At the end of a welding torch, this piece passes 350 A from the neck to an M6 contact tip, lets the shielding gas out and guides the wire's liner; 1,000 a year. With the neck's end face as datum, the neck is a copper tube, 14 mm across, with an M10×1 thread 17 mm deep and a flat end face 13 mm across; a ceramic insulator with an M12×1 bore seats 4 mm in front and ends at 22 mm, and the tip seats at 42 mm, with its thread reaching back to 34 mm. The liner, 4.5 mm across, runs through the middle and butts on the tip, gas flows round it and must leave in front of the insulator, and the heat is that of the arc.

Three threads and a stepped bore on one axis make this a turned part. Brass C360 cuts cleanly at these sizes and conducts well enough over so short a length.

The current crosses at the shoulder, not in the thread. The ring of contact between 10 and 13 mm is 54 mm², or 6.5 A/mm². So the 15 mm shoulder must be screwed down hard on the neck. A piece that is round all over would give a spanner no hold for that, so the shoulder has two flats, 13 mm across, over its full 4 mm; they leave the ring of contact whole. The shoulder's front face, at 4 mm, is the insulator's seat. The thinnest loaded wall, 1.1 mm, is in the relief groove behind the shoulder; that is the weak spot if someone overtightens.

The bore is 6.5 mm as far as 29 mm, which leaves 17 mm² round the liner for gas. One 3.5 mm cross hole at 26.5 mm opens on both sides, 19 mm² in all, so it does not throttle the flow. Its edge lies 2.75 mm beyond the insulator's end.

Past the hole the bore narrows to 5 mm. That centres the liner on the tip and is also the core size of the M6 thread.

CAD program (build123d, mm):

```python
"""Tip body."""

import math
from dataclasses import dataclass
from build123d import *

LEAD = 0.5  # lead-in chamfer of bores and spigots
PITCH = {3: 0.5, 4: 0.7, 5: 0.8, 6: 1, 8: 1.25, 10: 1.5, 12: 1.75, 14: 2}
WAYS = {"+X": (1, 0, 0), "-X": (-1, 0, 0), "+Y": (0, 1, 0), "-Y": (0, -1, 0), "+Z": (0, 0, 1), "-Z": (0, 0, -1)}


def along(way, origin=(0, 0, 0)):
    """The place of a round piece whose own z points that way."""
    return Plane(origin, x_dir=(0, 1, 0) if way[1] == "X" else (1, 0, 0), z_dir=WAYS[way]).location


def spot(place, point=(0, 0, 0)):
    return tuple(round(v, 4) + 0.0 for v in (place * Pos(*point)).position)


def turned(outside, inside=()):
    """A round body about z from its profiles (diameter, z), both rising."""
    inside = inside or [(0, outside[0][1]), (0, outside[-1][1])]
    with BuildPart() as part:
        with BuildSketch(Plane.XZ):
            Polygon(*[(d / 2, z) for d, z in [*outside, *inside[::-1]]], align=None)
        revolve(axis=Axis.Z)
    return part.part


def shaft(start, *steps, lead=LEAD):
    """A profile from start through steps (diameter, up to z), chamfered at both ends and at outer corners more than three leads proud in diameter."""
    profile = []
    for k, (d, end) in enumerate(steps):
        proud = [not 0 <= n < len(steps) or (d - steps[n][0]) * lead > 3 * lead * lead for n in (k - 1, k + 1)]
        profile += [(d - 2 * lead, start), (d, start + abs(lead))] if proud[0] and lead else [(d, start)]
        profile += [(d, end - abs(lead)), (d - 2 * lead, end)] if proud[1] and lead else [(d, end)]
        start = end
    return profile


@dataclass
class Holes:
    """Drilled from points on the face. kind: "drill", "tap" or "ream". A blind thread is drilled three pitches deeper."""
    name: str
    way: str
    points: list
    d: float
    depth: float
    kind: str = "drill"
    blind: bool = False
    fine: float = 0

    @property
    def pitch(self):
        return self.fine or PITCH[self.d]

    @property
    def core(self):
        return round(self.d - (self.pitch - 0.01 if self.kind != "ream" else 0.2 if self.d <= 13 else 0.5), 1)

    @property
    def drilled(self):
        return self.depth + (0 if not self.blind else 1 if self.kind == "ream" else 3 * self.pitch)

    def cutters(self):
        profile = [(self.d, -self.depth - (0 if self.blind else 0.5)), (self.d, 0.5)]
        if self.blind:
            profile = [(self.core, -self.drilled), (self.core, -self.depth), *profile]
        return [along(self.way, p) * turned(profile) for p in self.points]

    def threads(self):
        return [{"male": False, "d": self.d, "pitch": self.pitch, "from": p, "to": spot(along(self.way, p), (0, 0, -self.depth))} for p in self.points]


def tapped(name, way, points, d, depth, blind=True, fine=0):
    return Holes(name, way, points, d, depth, "tap", blind, fine)


def machine(features):
    if features:
        add([cutter for feature in features for cutter in feature.cutters()], mode=Mode.SUBTRACT)


TIP_SEAT = 42
LINER_GUIDE = 29
SPANNER_FLATS = 13  # across the shoulder; no less, so that the ring of contact with the neck stays whole
TIP_BODY = (shaft(-14, (10, 0), (15, 4), (12, 20), (10.5, TIP_SEAT), lead=0.6), [(7.6, -14), (6.5, -13.05), (6.5, LINER_GUIDE), (5, LINER_GUIDE + 0.3), (5, TIP_SEAT)])
GAS_HOLES = Holes("gas holes", "+X", [(5.25, 0, 26.5)], 3.5, 10.5)


@dataclass
class Stud:
    """An outside thread about z, from its free end to its shoulder."""
    d: float
    pitch: float
    tip: float
    shoulder: float
    relief: float = 0

    @property
    def root(self):
        return round(self.d - 1.3 * self.pitch, 1)

    @property
    def end(self):
        return self.shoulder + math.copysign(self.relief, self.tip - self.shoulder)

    def threads(self):
        return [{"male": True, "d": self.d, "pitch": self.pitch, "from": (0, 0, self.tip), "to": (0, 0, self.end)}]


NECK_STUD, INSULATOR_STUD = Stud(10, 1, -14, 0, 2), Stud(12, 1, 20, 4, 2)
TIP_THREAD = tapped("tip thread", "+Z", [(0, 0, TIP_SEAT)], 6, 10)


def relieved(profiles, *studs):
    """The profiles with a relief groove between each thread and its shoulder."""
    outside = list(profiles[0])
    for stud in studs:
        k = outside.index((stud.d, stud.shoulder))
        groove = [(stud.d, stud.end), (stud.root, stud.end), (stud.root, stud.shoulder)]
        outside[k:k + 1] = groove if stud.tip < stud.shoulder else groove[::-1]
    return outside, profiles[1]


profiles = relieved(TIP_BODY, NECK_STUD, INSULATOR_STUD)
cuts = [TIP_THREAD, GAS_HOLES]

with BuildPart() as part:
    add(turned(*profiles))
    machine(cuts)
    with Locations(*[(0, side * (SPANNER_FLATS / 2 + 5), 2) for side in (-1, 1)]):
        Box(20, 10, 5, mode=Mode.SUBTRACT)  # spanner flats, over the shoulder's full length

result = part.part
```
